Datum for this air-motor end plate is the centre of its lower face, z up, angles anticlockwise from the exhaust side. It closes the cylinder, carries the upper bearing and meters the air.

- Head: 39.2 H7 bore with a floor at z 12, open within 12 mm radius to the space above; air at 6.3 bar arrives through the wall at z 7.3.
- Bearing 626 (6 x 19 x 6 mm): floats, top at z 12, on two wave washers 1.6 mm high together that push with 200 N. An 8.5 mm shaft passes.
- Cylinder: its inlet notch lies at 200°, out to 17.8 mm radius; exhaust at 0°, 14 to 15.9 mm. Its 2 mm spring pin, up to 2.4 mm across at the free end, stands 2.5 mm in, at 270°, 16.4 mm out.
- Rotor: clockwise, 0.03 mm below; vane slots open beyond 6.1 mm radius.

Pass at most 300 L/min of free air; this flow limits the speed, and the disc on the rotor is made for 13,300 rpm at most. Starting vanes need air beneath them. Vent bearing room and the space above. 20,000 yearly.

The air limit sets one hole: 2.3 mm, or 4.15 mm². Its ideal sonic flow at 7.3 bar absolute is 7.2 g/s, about 360 L/min. I reckon that the hole's sharp edge and the passages before it leave 0.72 of that, 260 L/min, for about 11,400 rpm free. In proportion, 300 L/min would bring the disc to its 13,300 rpm. As the 0.72 is an estimate, measure the free speed without a disc before one is fitted.

A groove round the rim, 5.8 mm wide, brings air to that hole from wherever the feed arrives. An O-ring below the groove keeps it from the exhaust. The rim is 39.18 mm, close in its bore.

In the lower face a groove 1 mm deep leads air from the metering hole to 7 mm radius and on through 130°, under the vanes in their working stroke. A second groove, 1.5 mm deep, vents the bearing's room to the exhaust. It ends in an arc too long for a vane to cover, and a 2 mm hole through the plate joins the space above to it.

The bearing pocket is 19.01 mm, so the 626 can float, and 7.6 mm deep for bearing and washers. I turn, mill and drill the plate from C45 and grind its running face.

The part in CadQuery (millimetres):

```python
"""Rear plate."""

from math import atan2, cos, degrees, dist, radians, sin
import cadquery as cq

REAR_BORE = 39.2
STACK_PLAY = 0.02
EDGE = 0.3
REAR_D = REAR_BORE - STACK_PLAY
REAR_T = 12
MOTOR_GROOVE_D = 36.8
MOTOR_SEAL_Z = 2.4
REAR_BEARING = (6, 19, 6, 10.2)
REAR_SEAT_D = REAR_BEARING[1] + 0.01
REAR_HOLE = 9.5
WAVE_FITTED = 1.6
BLEED_W, BLEED_H, BLEED_ENDS = 2.5, 1.5, [(10, -40), (15.5, 0)]  # radius, angle; only the outer end, at the exhaust, is used here
REAR_BLEED_ENDS, REAR_BLEED_ARC = [(4.5, -60), BLEED_ENDS[1]], 15  # vents the room under the 626 to the exhaust; it ends in an arc too long for a vane to cover
DOME_BLEED, DOME_BLEED_D = (11.5, -6), 2  # a hole in that groove vents the space above the plate
DOWEL_HOLE = 2.5
DOWEL_Y = -16.4
DOWEL_DEPTH = 3.6
SPEED_THROAT_D = 2.3  # all the supply passes it: 260 L/min, 215 W at 4,500 rpm, and about 11,400 rpm free, which keeps within the disc's 13,300
PORT_R = 16.3
PORT_ANGLE = 200
PORT_DEPTH = 6
FEED_GROOVE_D, FEED_GROOVE_Z, FEED_GROOVE_W = 30, 4.4, 5.8
KICK_R, KICK_W, KICK_H, KICK_ANGLE, KICK_ARC = 7, 2, 1, 230, 130  # leads air under the vanes through their working stroke
SEAL_GROOVE_W = 2


def polar(r, angle):
    return r * cos(radians(angle)), r * sin(radians(angle))


def drilled(x, y, d, depth):
    """A drilled hole; depth runs to the drill's point."""
    profile = [(0, 0), (d / 2, 0), (d / 2, depth - 0.3 * d), (0, depth)]
    return cq.Workplane("XZ").polyline(profile).close().revolve(360, (0, 0), (0, 1)).translate((x, y, 0))


def groove(d, start, end):
    """A turned groove down to diameter d."""
    return cq.Workplane("XY", origin=(0, 0, start)).circle(d / 2 + 5).circle(d / 2).extrude(end - start)


def straight_slot(p, q, w, h):
    """A slot with its end centres at p and q."""
    angle = degrees(atan2(q[1] - p[1], q[0] - p[0]))
    return (
        cq.Workplane("XY")
        .center((p[0] + q[0]) / 2, (p[1] + q[1]) / 2)
        .slot2D(dist(p, q) + w, w, angle)
        .extrude(h)
    )


def arc_slot(r, start, arc, w, h):
    """A slot bent about z, counterclockwise from the start angle."""
    end = start + arc
    (x0, y0), (x1, y1) = polar(r, start), polar(r, end)
    (dx0, dy0), (dx1, dy1) = polar(w / 2, start - 90), polar(w / 2, end + 90)
    return (
        cq.Workplane("XY")
        .moveTo(*polar(r + w / 2, start))
        .threePointArc(polar(r + w / 2, start + arc / 2), polar(r + w / 2, end))
        .threePointArc((x1 + dx1, y1 + dy1), polar(r - w / 2, end))
        .threePointArc(polar(r - w / 2, start + arc / 2), polar(r - w / 2, start))
        .threePointArc((x0 + dx0, y0 + dy0), polar(r + w / 2, start))
        .close()
        .extrude(h)
    )


part = cq.Workplane("XY").circle(REAR_D / 2).extrude(REAR_T).edges("%CIRCLE").chamfer(EDGE)
part = part.cut(groove(FEED_GROOVE_D, FEED_GROOVE_Z, FEED_GROOVE_Z + FEED_GROOVE_W))
part = part.cut(groove(MOTOR_GROOVE_D, MOTOR_SEAL_Z - SEAL_GROOVE_W / 2, MOTOR_SEAL_Z + SEAL_GROOVE_W / 2))
part = (
    part.faces(">Z")
    .workplane(origin=(0, 0, REAR_T))
    .cboreHole(REAR_HOLE, REAR_SEAT_D, REAR_BEARING[2] + WAVE_FITTED)
)

port, kick = polar(PORT_R, PORT_ANGLE), polar(KICK_R, KICK_ANGLE)
part = part.cut(drilled(*port, SPEED_THROAT_D, PORT_DEPTH)).cut(drilled(0, DOWEL_Y, DOWEL_HOLE, DOWEL_DEPTH))
part = part.cut(
    arc_slot(KICK_R, KICK_ANGLE - KICK_ARC, KICK_ARC, KICK_W, KICK_H)
    .union(straight_slot(kick, port, KICK_W, KICK_H))
)

inner, outer = (polar(*end) for end in REAR_BLEED_ENDS)
part = part.cut(
    straight_slot(inner, outer, BLEED_W, BLEED_H)
    .union(arc_slot(*REAR_BLEED_ENDS[1], REAR_BLEED_ARC, BLEED_W, BLEED_H))
)
part = (
    part.faces(">Z")
    .workplane(origin=(0, 0, REAR_T))
    .pushPoints([polar(*DOME_BLEED)])
    .hole(DOME_BLEED_D)
)

result = part
```
